- Last gear of a floor robot's wheel drive, fixed on the wheel's axle.
- Driven by an acetal pinion: 12 teeth, module 0.8, 20°, profile shift +0.3, centre distance 22.8 mm, teeth from z = 3.1 to 9. z runs along the axle.
- Axle: 4 mm, steel, knurled where the gear sits.
- Bushes: their faces stand at z = 2 and z = 10, and the gear sets the axle's end play of about 0.5 mm.
- Above z = 9 a wheel 31.4 mm across turns on the pinion's axis.
- Housing: 39 mm across, floor at z = 2.
- Wheel: 84 rpm at 0.11 N m, with peaks of 0.45 N m; the pinion turns 3.75 times as fast.
- Greased, closed gearbox; quiet enough for a living room.
- Two to a robot, 60,000 a year.

A ratio of 3.75 to a 12-tooth pinion asks for 45 teeth. With a shift of -0.3 to match the pinion's, the centre distance stays at 22.8 mm and the gear is 37.1 mm across, inside its 39 mm room.

I mould it in nylon, which runs well against an acetal pinion. The peak of 0.45 N m puts 25 N on the teeth at 18 mm radius. On a face of 5.5 mm that is about 15 MPa at the root, with a form factor of 0.38. The teeth end at z = 8.6, which leaves 0.4 mm under the neighbouring wheel.

The 9 mm hub is longer than the teeth, from 2.4 to 9.9. Between bushes 8 mm apart, its 7.5 mm leave the end play. Its bore is 0.06 mm under the axle, so the knurl bites. A 2.3 mm web joins hub and rim, which keeps the walls even and the moulded rim round.

CAD program (CadQuery, mm):

```python
"""Final gear."""

import math
import cadquery as cq

SHIFT, BACKLASH = 0.3, 0.07
FINAL = (45, 0.8)
AXLE_D = 4
FINAL_HUB_Z = (2.4, 9.9)  # leaves the axle 0.5 of end play between its bushes


def teeth(gear, shift, z0, z1, driven=False):
    """Involute teeth of 20 degrees. A driver has a tooth toward +x, a driven wheel a gap toward -x."""
    count, module = gear
    pressure, pitch = math.radians(20), count * module / 2
    base, tip, root = pitch * math.cos(pressure), pitch + module * (1 + shift), pitch - module * (1.25 - shift)
    involute = lambda angle: math.tan(angle) - angle
    half = lambda r: (math.pi / 2 + 2 * shift * math.tan(pressure) - BACKLASH) / count + involute(pressure) - involute(math.acos(min(base / r, 1)))
    radii = [root, (max(base, root) + tip) / 2, tip]
    at = lambda r, angle: (r * math.cos(angle), r * math.sin(angle))
    start = driven * (math.pi + math.pi / count)
    profile = cq.Workplane("XY", origin=(0, 0, z0)).moveTo(*at(root, start - half(root)))
    for k in range(count):
        middle = math.tau * k / count + start
        rise, fall = [at(r, middle - half(r)) for r in radii], [at(r, middle + half(r)) for r in radii[::-1]]
        profile = (
            profile.threePointArc(rise[1], rise[2])
            .lineTo(*fall[0])
            .threePointArc(fall[1], fall[2])
            .lineTo(*at(root, middle + math.tau / count - half(root)))
        )
    return profile.close().extrude(z1 - z0)


gear = teeth(FINAL, -SHIFT, 3.1, 8.6, driven=True)

# web
gear = gear.faces("<Z").workplane().circle(29 / 2).cutBlind(-1.6)
gear = gear.faces(">Z").workplane().circle(29 / 2).cutBlind(-1.6)

hub = cq.Workplane("XY", origin=(0, 0, FINAL_HUB_Z[0])).circle(9 / 2).extrude(FINAL_HUB_Z[1] - FINAL_HUB_Z[0])
gear = gear.union(hub)

# axle hole, chamfered at its lower mouth
bore = AXLE_D - 0.06
gear = gear.faces("<Z").workplane(origin=(0, 0, 0)).cskHole(bore, bore + 2 * 0.3, 90)

result = gear
```
